Fixed part of a cargo drone's lift motor; 480 a year, half of them upside down. Datum: the head block's face, on the motor's axis.

- Head block: M5 threads at (±48, ±22) mm. Its face is 108 x 56 mm, but between x ±40 it is only 45 mm wide.
- Two 12 x 28 x 8 mm bearings, at 7 to 15 and 40 to 48 mm. The lower must take thrust both ways. The upper floats on a wave washer, 1 mm high.
- Wound stator: bore 36 mm, 12 to 47 mm high, its windings reaching down to 8 mm. It needs cooling air, and three 6 mm leads must get out.
- A 94 mm magnet ring turns from 8 mm up. The rotating end bell stands on the upper bearing's inner ring at 48 mm, with a 17 mm boss; the rest of it begins at 48.5 mm.

Loads: 350 N thrust either way, 16 N m torque, and about 32 N m of rocking in cruise. Rain and salt.

Both bearings and the stator must share one axis, so a single piece carries them all: a hollow post on a flange, turned from 6061 bar, with the flange's outline milled. Aluminium also leads the stator's heat away.

The lower bearing goes in from below against a shoulder, and a circlip groove closes it. It then holds thrust either way up. The upper seat is 28.02 mm, so that bearing can slide, with 1 mm left beneath for the wave washer.

The post is 36 mm outside, 4 mm thick round the bearings. Rocking of 32 N m gives about 11 MPa there.

A 40 mm collar sets the stator's height. The flange is 6 mm, which leaves 2 mm to the windings and the turning ring. Four 16 mm holes at (±15, ±31) open beside the block's narrow waist. They let air through, and one takes the leads. The piece is anodised.

The part in CadQuery (millimetres):

```python
"""Motor base."""

import math
import cadquery as cq

CLEAR = {3: 3.4, 4: 4.5, 5: 5.5, 6: 6.6}  # ISO 273 medium clearance holes
BLOCK = (108, 56, 44)
MOTOR_BOLTS = [(x, y) for x in (-48, 48) for y in (-22, 22)]
BASE_D = 90
BASE_T = 6
POST_D = 36
POST_H = 48
STATOR_SHOULDER = 40
BASE_VENTS = [(x, y) for x in (-15, 15) for y in (-31, 31)]
BASE_VENT_D = 16
BEARING, BEARING_Z, SHOULDER_D = (12, 28, 8), (7, 40), 24  # 6001-2RS
BEARING_SEAT = BEARING[1] - 0.02
FLOAT_SEAT = BEARING[1] + 0.02
CIRCLIP, CIRCLIP_GROOVE = (23.6, 1.2), (29.4, 1.3)  # DIN 472: the lower bearing takes the thrust both ways
WAVE_GAP = 1
STATOR_Z = (12, 47)


def turned(*profile):
    """A solid of revolution about z from (radius, z) corners."""
    return cq.Workplane("XZ").polyline(profile).close().revolve(360, (0, 0), (0, 1))


def base_plate():
    block = cq.Workplane("XY").rect(*BLOCK[:2]).extrude(BASE_T).edges("|Z").fillet(6)
    return (
        cq.Workplane("XY")
        .circle(BASE_D / 2)
        .extrude(BASE_T)
        .union(block)
        .edges("|Z")
        .filter(lambda e: abs(math.hypot(e.Center().x, e.Center().y) - BASE_D / 2) < 0.01)
        .fillet(7)
    )


seat, loose, inner, post = BEARING_SEAT / 2, FLOAT_SEAT / 2, SHOULDER_D / 2, POST_D / 2 - 0.02
low, high = BEARING_Z[0] + BEARING[2], BEARING_Z[1] - WAVE_GAP

bolt_holes = cq.Workplane("XY").pushPoints(MOTOR_BOLTS).circle(CLEAR[5] / 2).extrude(BASE_T)
vents = cq.Workplane("XY").pushPoints(BASE_VENTS).circle(BASE_VENT_D / 2).extrude(BASE_T)
groove = (
    cq.Workplane("XY", origin=(0, 0, BEARING_Z[0] - CIRCLIP[1]))
    .circle(CIRCLIP_GROOVE[0] / 2)
    .extrude(CIRCLIP_GROOVE[1])
)

result = (
    base_plate()
    .union(turned((0, BASE_T), (STATOR_SHOULDER / 2, BASE_T), (STATOR_SHOULDER / 2, STATOR_Z[0]), (post, STATOR_Z[0]),
                  (post, POST_H - 0.5), (post - 0.5, POST_H), (0, POST_H)))
    .cut(turned((0, 0), (seat + 0.5, 0), (seat, 0.5), (seat, low), (inner, low), (inner, high), (loose, high),
                (loose, POST_H - 0.5), (loose + 0.5, POST_H), (0, POST_H)))
    .cut(groove)
    .cut(bolt_holes)
    .cut(vents)
)
```
